This is the lower rear quarter of a blasting chamber round an 88.9 mm pipe. x runs along the pipe from the chamber's front; angles start at the hinge seam.
- Spans x −467 to −298; glued into a front length of 82 mm bore radius, up to x −274, with two screws at x −291, 225° and 315°.
- Nozzle holders at 225° and 315°, leaning 48°, aimed at x −289 on the axis: seat 154 mm up, body 37 mm, three screws at radius 22.5.
- Hoses leave rearward at radius 180, x −477, through four-screw caps.
- Ball units, 20 x 28 mm: x −446, radius 53, same angles.
- Seals on faces x −467 and −425, screws at radius 66.
- Suction duct 89 mm below the axis: port x −405 to −330, 40 wide; screws x −446, ±16.
- Latch x −416, hinge x −441, seats 90 mm out; gasket gap 2.5 mm.
- Rubber liners, glued in: 6 mm at radius 82, x −420 to −306; 4 mm over the lip, x −320 to −274.
- Grit, 24 kPa suction; 40 a year.

Two curved ducts, bulkheads and bosses in one body would need a mould with many slides. At 40 a year I sinter it in PA12, which needs no tool. Bare PA12 would soon wear through under the grit's rebound, so it must not run without its rubber liners.

The shell is 6 mm thick and the branches 4 mm. At 24 kPa the shell's hoop stress is only 0.024 × 85 / 6 = 0.3 MPa, so stiffness and screw depth matter more than strength. A 24 mm lip of 81.7 mm radius enters the front length with 0.3 mm for glue. Sintering holds about 0.3%, or 0.25 mm on this radius, so with a gap of 0.1 mm the lip could be 0.15 mm too big for the bore and leave no room for the glue, which is injected through the front length once the lip is in. Should both lengths err toward each other, they take up 0.5 mm, so each pair is tried dry first, and a tight lip is sanded until it has 0.1 mm all round.

Each branch has a ribbed wall with a hub for the nozzle holder. Slots in that wall and a 12 mm breather behind it let air in, so the flow keeps grit out of the branch, and a burst hose vents there toward the pipe.

The rear latch needs room where a branch passes, so that branch has a pocket with its own wall behind. Latch and hinge screws go into inserts, since they carry the closing load. A drain beside the duct's screws empties the ball units' room.

The part in CadQuery (millimetres):

```python
"""Lower manifold."""

import cadquery as cq
from math import atan2, cos, degrees, hypot, radians, sin, tan

SHELL_R, SHELL_REAR = 88, -467
SHELL_BORE_R, THROAT_R, BULKHEAD_BORE_R = 82, 50, 58
SEAM = 1.25  # each half stands this far off the seam, on a 4 mm foam gasket
RIB_R, RIB_HEIGHT = 92, 5.5
PAD_Y = 90
LAP_X, LAP_LENGTH, LAP_ROOT, LAP_WALL, GLUE_GAP = -298, 24, 8, 6, 0.3  # each half is sintered in two lengths, true to 0.25 mm on the lap's radius
LAP_SCREW_X = -291
BAND_X, BAND_RISE, BAND_ANGLE = (-365, -320), 1, 20
BULKHEAD = 9
REAR_BULKHEAD_X = -434
QUARTERS = (225, 315)  # the angles of the branches in the lower half
GUIDE_X, GUIDE_D, GUIDE_LENGTH, GUIDE_SEAT_R = -446, 20, 28, 53  # sprung ball transfer units
GUIDE_SCREW = 14.5
SEAL_SCREW_R, SEAL_SCREW_ANGLES = 66, (12, 64, 116, 168)
INSERT_DEPTH = 7
BRANCH_SLOPE, BRANCH_AIM_X, BRANCH_R, BRANCH_BEND, BRANCH_END_X = 48, -289, 180, 50, -477
BRANCH_HALF, BRANCH_CORNER, BRANCH_ROOF, BRANCH_BLEND = 39.5, 21, 7, 7
BRANCH_SEAM, BRANCH_SEAM_START, BRANCH_SEAM_DEPTH = 14, 90, 0.7
BRANCH_WALL = 4
BRANCH_RUN = BRANCH_R / sin(radians(BRANCH_SLOPE))
BRANCH_KNEE_X = BRANCH_AIM_X - BRANCH_R / tan(radians(BRANCH_SLOPE))
LUGS, LUG_D, LUG_LENGTHS = ((2, 44), (2, -44), (-42, 20), (-42, -20)), 20, (22, 22, 12, 12)
LUG_RECESS = (12, 3)  # in the front of each short lug
GUSSET_X, GUSSET_SLOPE, GUSSET_HALF, GUSSET_ROOF = -301, 25, 28, 12
BREATHER_AT, BREATHER_D, BREATHER_HEIGHT, BREATHER_BORE = 215, 20, 14, 12
AIR_SLOT_R, AIR_SLOT_HALF = (28, 34), 35
NOZZLE_TIP = 122
NOZZLE_HEAD = 28
HOLDER_FACE = NOZZLE_TIP + NOZZLE_HEAD
HOLDER_FLANGE = 4
HOLDER_D = 37
HOLDER_SCREW_R, VANE_ANGLES, VANE_T, HUB_D, HUB_LENGTH, HUB_PLAY = 22.5, (90, 210, 330), 9, 45, 14, 0.4
KEEL_TOP = -89
KEEL_HALF = 38
KEEL_WINDOW, KEEL_WINDOW_W, DRAIN_X, DRAIN_D = (-405, -330), 40, GUIDE_X, 10
KEEL_SCREWS, KEEL_SEAT = ((GUIDE_X, -16), (GUIDE_X, 16)), -81.5
KEEL_LAND = KEEL_HALF + 1.5
LATCH_X = -416
LATCH_RELIEF = ((0, -30), (0, -47), (11, -58), (26, -58), (26, -30))  # room for the rear latch in the branch beside it
LATCH_SCREW_Z = (-32.5, -41)
HINGE_X = -441
HINGE_SCREWS = ((-12, 18), (12, 18))
LEAD_IN = 0.4
X, Y, Z = cq.Vector(1, 0, 0), cq.Vector(0, 1, 0), cq.Vector(0, 0, 1)


def polar(r, angle):
    return r * cos(radians(angle)), r * sin(radians(angle))


def around(x, r, angle):
    """A point at a radius and an angle about the pipe."""
    return cq.Vector(x, *polar(r, angle))


def facing(point, way, x_dir=Z):
    return cq.Location(cq.Plane(point, xDir=x_dir, normal=way))


def pegs(places, d, length):
    """Round bosses or holes that run down from each place."""
    peg = cq.Solid.makeCylinder(d / 2, length, cq.Vector(0, 0, -length))
    return cq.Compound.makeCompound([peg.moved(place) for place in places])


def brick(xs, ys, zs):
    return cq.Workplane("XY", origin=(sum(xs) / 2, sum(ys) / 2, sum(zs) / 2)).box(
        abs(xs[1] - xs[0]), abs(ys[1] - ys[0]), abs(zs[1] - zs[0])
    )


def rounded(plane, w, h, r):
    return cq.Workplane(plane).placeSketch(cq.Sketch().rect(w, h).vertices().fillet(r))


def arc_band(workplane, r0, r1, a0, a1):
    middle = (a0 + a1) / 2
    return (
        workplane.moveTo(*polar(r0, a0))
        .lineTo(*polar(r1, a0))
        .threePointArc(polar(r1, middle), polar(r1, a1))
        .lineTo(*polar(r0, a1))
        .threePointArc(polar(r0, middle), polar(r0, a0))
        .close()
    )


def sleeve(xs, r0, r1, a0, a1):
    """Part of a tube about the pipe."""
    return arc_band(cq.Workplane("YZ", origin=(xs[0], 0, 0)), r0, r1, a0, a1).extrude(xs[1] - xs[0])


def along_branch(s):
    """The plane across a branch, s from the pipe's axis: X sideways, Y outward, Z up the branch."""
    way = cq.Vector(*polar(1, 180 - BRANCH_SLOPE), 0)
    return cq.Plane(cq.Vector(BRANCH_AIM_X, 0, 0) + way * s, xDir=Z, normal=way)


def branch_end(x):
    return cq.Plane(cq.Vector(x, BRANCH_R, 0), xDir=Z, normal=X * -1)


def branch_section(plane, wall=0):
    half = BRANCH_HALF - wall
    eave = half - half * tan(radians(BRANCH_ROOF))
    corner = (BRANCH_CORNER - wall) * tan(radians(90 - BRANCH_ROOF) / 2)
    across, rise = polar(corner, BRANCH_ROOF)
    return (
        cq.Workplane(plane)
        .moveTo(half, 0)
        .lineTo(half, eave - corner)
        .tangentArcPoint((half - across, eave + rise), relative=False)
        .lineTo(0, half)
        .lineTo(across - half, eave + rise)
        .tangentArcPoint((-half, eave - corner), relative=False)
        .lineTo(-half, 0)
        .threePointArc((0, -half), (half, 0))
        .close()
    )


def along_duct(section, start, end_x):
    """Carries a section up a branch, round its knee and rearward."""
    tangent = BRANCH_BEND * tan(radians(BRANCH_SLOPE / 2))
    knee = BRANCH_KNEE_X - tangent
    return (
        section(along_branch(BRANCH_RUN - tangent))
        .extrude(-(BRANCH_RUN - tangent - start))
        .union(section(branch_end(knee)).revolve(BRANCH_SLOPE, (0, -BRANCH_BEND), (-1, -BRANCH_BEND)))
        .union(section(branch_end(knee)).extrude(knee - end_x))
    )


def branch(wall=0):
    """A branch's outer body, or with a wall its duct."""
    return along_duct(lambda plane: branch_section(plane, wall), THROAT_R, BRANCH_END_X - wall)


def branch_seam(side):
    """One of the two V-grooves along a branch's outer face."""
    floor, rise = BRANCH_HALF - BRANCH_SEAM * tan(radians(BRANCH_ROOF)) - BRANCH_SEAM_DEPTH, 2 * BRANCH_SEAM_DEPTH
    vee = [(side * BRANCH_SEAM + across, floor + out) for across, out in ((0, 0), (rise, rise), (-rise, rise))]
    return along_duct(lambda plane: cq.Workplane(plane).polyline(vee).close(), BRANCH_SEAM_START, BRANCH_END_X - 1)


def lug_places(x):
    return [
        cq.Location(branch_end(x))
        * cq.Location((side, out, 0))
        * cq.Location((0, 0, 0), (0, 0, 1), degrees(atan2(-out, -side)))
        for out, side in LUGS
    ]


def lug(length):
    """The long ones are blind and domed, the short ones bored through."""
    return (
        cq.Workplane("XY")
        .circle(LUG_D / 2)
        .extrude(-length)
        .faces("<Z")
        .edges()
        .fillet(4.5 if length > LUG_D else 1)
    )


def gusset():
    """The roofed wedge from a branch's outer face down to the shell."""
    way = cq.Vector(*polar(1, 180 - GUSSET_SLOPE), 0)
    plane = cq.Plane(cq.Vector(GUSSET_X, SHELL_R, 0), xDir=Z, normal=way)
    eave = -GUSSET_HALF * tan(radians(GUSSET_ROOF))
    points = [(0, 0), (-GUSSET_HALF, eave), (-GUSSET_HALF, -12), (GUSSET_HALF, -12), (GUSSET_HALF, eave)]
    return cq.Workplane(plane).polyline(points).close().extrude(36)


def holder_screw_places():
    """On the outer side of the holder's wall, facing the pipe."""
    return [
        cq.Location(along_branch(HOLDER_FACE + HOLDER_FLANGE))
        * cq.Location((*polar(HOLDER_SCREW_R, a), 0))
        * cq.Location((0, 0, 0), (1, 0, 0), 180)
        for a in VANE_ANGLES
    ]


def hollow(xs, r=SHELL_BORE_R):
    return pegs([facing(cq.Vector(xs[1], 0, 0), X)], 2 * r, xs[1] - xs[0])


def branch_shell():
    """A branch with its lugs and the ribbed wall that carries the nozzle holder.

    Air is drawn in by the breather and the wall's slots, which keeps grit out; a burst hose or a blocked suction vents the same way, toward the pipe."""
    wall = along_branch(HOLDER_FACE + HOLDER_FLANGE)
    breather = cq.Location(along_branch(BREATHER_AT)) * facing(cq.Vector(0, -BRANCH_HALF - BREATHER_HEIGHT, 0), Y * -1)
    root, xs = SHELL_R - 0.5, (SHELL_REAR + 2, LAP_X - 2)

    def at_root(edge):
        p = edge.positionAt(0.5)
        return abs(hypot(p.y, p.z) - root) < 0.01 and abs(p.z) < BRANCH_HALF + 1 and xs[0] + 1 < p.x < xs[1] - 1

    part = branch().union(sleeve(xs, THROAT_R / 2, root, -38, 38))
    part = part.edges().filter(at_root).fillet(BRANCH_BLEND)
    part = part.cut(branch_seam(1)).cut(branch_seam(-1))
    part = part.union(gusset())
    for place, length in zip(lug_places(BRANCH_END_X), LUG_LENGTHS):
        part = part.union(cq.Workplane(obj=lug(length).val().moved(place)))
    part = part.union(pegs([breather], BREATHER_D, BREATHER_HEIGHT + BRANCH_WALL))
    part = part.cut(hollow((SHELL_REAR, 0), SHELL_R - 2))
    part = part.cut(branch(BRANCH_WALL))

    hub = cq.Workplane(wall).circle(HUB_D / 2).extrude(HUB_LENGTH)
    for angle in VANE_ANGLES:
        hub = hub.union(
            cq.Workplane(wall)
            .transformed(rotate=(0, 0, angle))
            .rect(BRANCH_HALF - BRANCH_WALL / 2, VANE_T, centered=(False, True))
            .extrude(HUB_LENGTH)
        )
    part = part.union(hub).union(branch_section(wall, BRANCH_WALL / 2).extrude(BRANCH_WALL))
    for angle in VANE_ANGLES:
        slot = arc_band(cq.Workplane(wall), *AIR_SLOT_R, angle + 60 - AIR_SLOT_HALF, angle + 60 + AIR_SLOT_HALF)
        part = part.cut(slot.extrude(BRANCH_WALL))
    hub_end = cq.Location(along_branch(HOLDER_FACE + HOLDER_FLANGE + HUB_LENGTH))
    recesses = [
        place * cq.Location((0, 0, LUG_RECESS[1] - length))
        for place, length in zip(lug_places(BRANCH_END_X), LUG_LENGTHS)
        if length < LUG_D
    ]
    return (
        part.cut(pegs([hub_end], HOLDER_D + HUB_PLAY, HUB_LENGTH))
        .cut(pegs([breather], BREATHER_BORE, BREATHER_HEIGHT + 2 * BRANCH_WALL))
        .cut(pegs(holder_screw_places(), 2.8, 11))
        .cut(pegs(lug_places(BRANCH_END_X), 3.3, min(LUG_LENGTHS)))
        .cut(pegs(recesses, *LUG_RECESS))
    )


def latch_relief(wall=0):
    profile = (
        cq.Workplane("YZ", origin=(LATCH_X, 0, 0))
        .polyline([(-PAD_Y - height, z) for height, z in LATCH_RELIEF])
        .close()
    )
    if wall:
        profile = profile.offset2D(wall, "intersection")
    return profile.extrude(13.5 + wall, both=True)


def spun(body, angle):
    return body.rotate((0, 0, 0), (1, 0, 0), angle)


# Ribs along both seams, broken by the flat pads for latch and hinge
part = (
    sleeve((SHELL_REAR, LAP_X), THROAT_R, SHELL_R, 180, 360)
    .union(brick((SHELL_REAR, LAP_X), (-RIB_R, -SHELL_R + 2), (0, -RIB_HEIGHT)))
    .union(brick((SHELL_REAR, LAP_X), (SHELL_R - 2, RIB_R), (0, -RIB_HEIGHT)))
)
for x, y, length, reach in ((LATCH_X, -PAD_Y, 30, 47), (HINGE_X, PAD_Y, 48, 29)):
    plane = cq.Plane(cq.Vector(x, y, -(reach - 5) / 2), xDir=X, normal=cq.Vector(0, y, 0))
    part = part.cut(rounded(plane, length, reach + 5, 4).extrude(3))
    part = part.union(rounded(plane, length, reach + 5, 4).extrude(-20))
part = part.union(brick((SHELL_REAR, LAP_X), (-KEEL_LAND, KEEL_LAND), (KEEL_TOP, -THROAT_R)))
for a in (180, 360 - BAND_ANGLE):
    part = part.union(sleeve(BAND_X, SHELL_BORE_R, SHELL_R + BAND_RISE, a, a + BAND_ANGLE))

# Branches
duct, shell = branch(BRANCH_WALL), branch_shell()
for a in QUARTERS:
    part = part.cut(spun(duct, a))
for a in QUARTERS:
    part = part.union(spun(shell, a))
part = part.union(latch_relief(3.5).intersect(spun(branch(BRANCH_WALL / 2), QUARTERS[0])))
part = part.cut(latch_relief())

# Bore, bulkheads and lap
part = (
    part.cut(hollow((SHELL_REAR, LAP_X), BULKHEAD_BORE_R))
    .cut(hollow((SHELL_REAR + BULKHEAD, REAR_BULKHEAD_X)))
    .cut(hollow((REAR_BULKHEAD_X + BULKHEAD, LAP_X + LAP_LENGTH)))
    .union(sleeve((LAP_X - LAP_ROOT, LAP_X), SHELL_BORE_R - LAP_WALL, SHELL_BORE_R + 1, 180, 360))
    .union(sleeve((LAP_X, LAP_X + LAP_LENGTH), SHELL_BORE_R - LAP_WALL, SHELL_BORE_R - GLUE_GAP, 180, 360))
)
lap_screws = [facing(around(LAP_SCREW_X, SHELL_R - 2.5, a), around(0, 1, a), X) for a in QUARTERS]
part = part.cut(pegs(lap_screws, 2.3, SHELL_R - SHELL_BORE_R + LAP_WALL))

# Guide bosses with two ears, and their blind seats with a lead-in
guide_planes = [cq.Plane(around(GUIDE_X, GUIDE_SEAT_R, a), xDir=X, normal=around(0, 1, a) * -1) for a in QUARTERS]
guides = [cq.Location(plane) for plane in guide_planes]
boss_length = GUIDE_SEAT_R - SHELL_BORE_R - 1
for plane in guide_planes:
    boss = cq.Workplane(plane).circle((GUIDE_D + 6) / 2).extrude(boss_length)
    ears = cq.Workplane(plane).slot2D(2 * GUIDE_SCREW + 8, 8, 90).extrude(boss_length)
    part = part.union(boss.union(ears))
seat_d = GUIDE_D + 0.3
part = part.cut(pegs(guides, seat_d, GUIDE_LENGTH + 0.5))
lead_in = cq.Solid.makeCone(seat_d / 2, seat_d / 2 + LEAD_IN, LEAD_IN, cq.Vector(0, 0, -LEAD_IN))
for place in guides:
    part = part.cut(cq.Workplane(obj=lead_in.moved(place)))
guide_screws = [place * cq.Location((0, way * GUIDE_SCREW, 0)) for place in guides for way in (1, -1)]
part = part.cut(pegs(guide_screws, 2.3, 10))

# Seal screws and the inserts along both seams
seal_screws = [
    facing(around(x, SEAL_SCREW_R, a + 180), X * way)
    for x, way in ((SHELL_REAR, -1), (REAR_BULKHEAD_X + BULKHEAD, 1))
    for a in SEAL_SCREW_ANGLES
]
part = part.cut(pegs(seal_screws, 2.8, BULKHEAD))
inserts = [facing(cq.Vector(LATCH_X, -PAD_Y, z), Y * -1) for z in LATCH_SCREW_Z]
inserts += [facing(cq.Vector(HINGE_X + dx, PAD_Y, -z), Y) for dx, z in HINGE_SCREWS]
part = part.cut(pegs(inserts, 5, INSERT_DEPTH))

# Keel screws, suction window and drain
seats = [cq.Location((x, y, KEEL_SEAT)) for x, y in KEEL_SCREWS]
part = (
    part.union(pegs(seats, 12, 3))
    .cut(pegs([seat * cq.Location((0, 0, 4)) for seat in seats], 9, 4))
    .cut(pegs(seats, 4.5, KEEL_SEAT - KEEL_TOP))
)
window_depth = -SHELL_BORE_R + 8 - KEEL_TOP
window_plane = cq.Plane(cq.Vector(sum(KEEL_WINDOW) / 2, 0, KEEL_TOP), xDir=X, normal=Z)
part = part.cut(rounded(window_plane, KEEL_WINDOW[1] - KEEL_WINDOW[0], KEEL_WINDOW_W, 12).extrude(window_depth))
part = part.cut(cq.Workplane("XY", origin=(DRAIN_X, 0, KEEL_TOP)).circle(DRAIN_D / 2).extrude(window_depth))

# Seam face
part = part.cut(brick((SHELL_REAR - 20, 1), (-200, 200), (-SEAM, 60)))

result = part
```
